Inside a field vehicle's generator housing, the engine's exhaust rises close to the petrol tank, and this part must keep its heat off the tank. Distances run forward from the inner face of the housing's rear beam, heights from the fixing holes. Two lugs on the beam, 266 mm apart over their outer faces and centred on the exhaust, have M6 threads at 22 and 50 mm. The exhaust's axis stands at 165 mm: a 52 mm bellows up to height -60, then a 40 mm pipe that turns to the rear at +126. The tank's wall is at 245 mm, from -61 to +59, and shakes with the engine on rubber mounts. A fan draws air upward through the housing. Five a year.

Between bellows and tank there are only 54 mm, so a thick insulating wall has no room. A single bright sheet with air on both sides does.

I fold 2 mm 5052 aluminium into a channel 270 mm wide and 320 mm high, with sides 204 mm deep. The face stands 19 mm from the bellows and 33 mm from the tank, which leaves the tank room to shake. It is left unpainted, because bright aluminium throws radiant heat back and paint would absorb it.

The sides reach rearward past the exhaust and shield the tank from slanting rays. They also carry the part: each fits over the outside of a lug and has two 8 mm holes for its M6 screws. So the frame holds the shield, not the engine. Top and bottom are open, and the housing's draught rises through the channel. The upper edge stands 20 mm above the pipe where it turns to the rear.

The model, in FreeCAD:

```python
"""Heat shield. Bright sheet between the exhaust and the tank, open at both ends so that air rises behind it.

Its origin is the middle of the face's lower edge, on the tank's side; y runs up and z to the rear.
The fixing holes are at y = 154, and the beam's inner face is at z = 212.
"""

import FreeCAD as App
import Part
from FreeCAD import Vector

X = Vector(1, 0, 0)
REAR_Y = -1270
REAR_BEAM = (30, 80, 2)
SKIN = 2
BEAM_INSIDE_Y = REAR_Y + REAR_BEAM[0] / 2
EXHAUST_LUG_HOLES = (22, 50)
SHIELD_LUG_Z = 1964
SHIELD_W, SHIELD_Y, SHIELD_Z = 270, -1043, (1810, 2130)
PLAY_HOLE = 8


def rounded_box(w, y0, y1, z0, z1, radius):
    """A box centred on x = 0, its two lower edges along y rounded."""
    box = Part.makeBox(w, y1 - y0, z1 - z0, Vector(-w / 2, y0, z0))
    lower = [e for e in box.Edges
             if abs(e.CenterOfMass.z - z0) < 1e-6 and abs(abs(e.CenterOfMass.x) - w / 2) < 1e-6]
    return box.makeFillet(radius, lower)


def channel(w, y0, y1, h, t):
    """A channel along y of outside width w and height h, standing on z = 0."""
    outside = rounded_box(w, y0, y1, 0, h, 2 * t)
    inside = rounded_box(w - 2 * t, y0, y1, t, h, t)
    return outside.cut(inside)


shield = channel(SHIELD_W, 0, SHIELD_Z[1] - SHIELD_Z[0], SHIELD_Y - BEAM_INSIDE_Y - 8, SKIN)
for along in EXHAUST_LUG_HOLES:
    start = Vector(-SHIELD_W / 2, SHIELD_LUG_Z - SHIELD_Z[0], SHIELD_Y - BEAM_INSIDE_Y - along)
    shield = shield.cut(Part.makeCylinder(PLAY_HOLE / 2, SHIELD_W, start, X))

result = shield
Part.show(result)
```
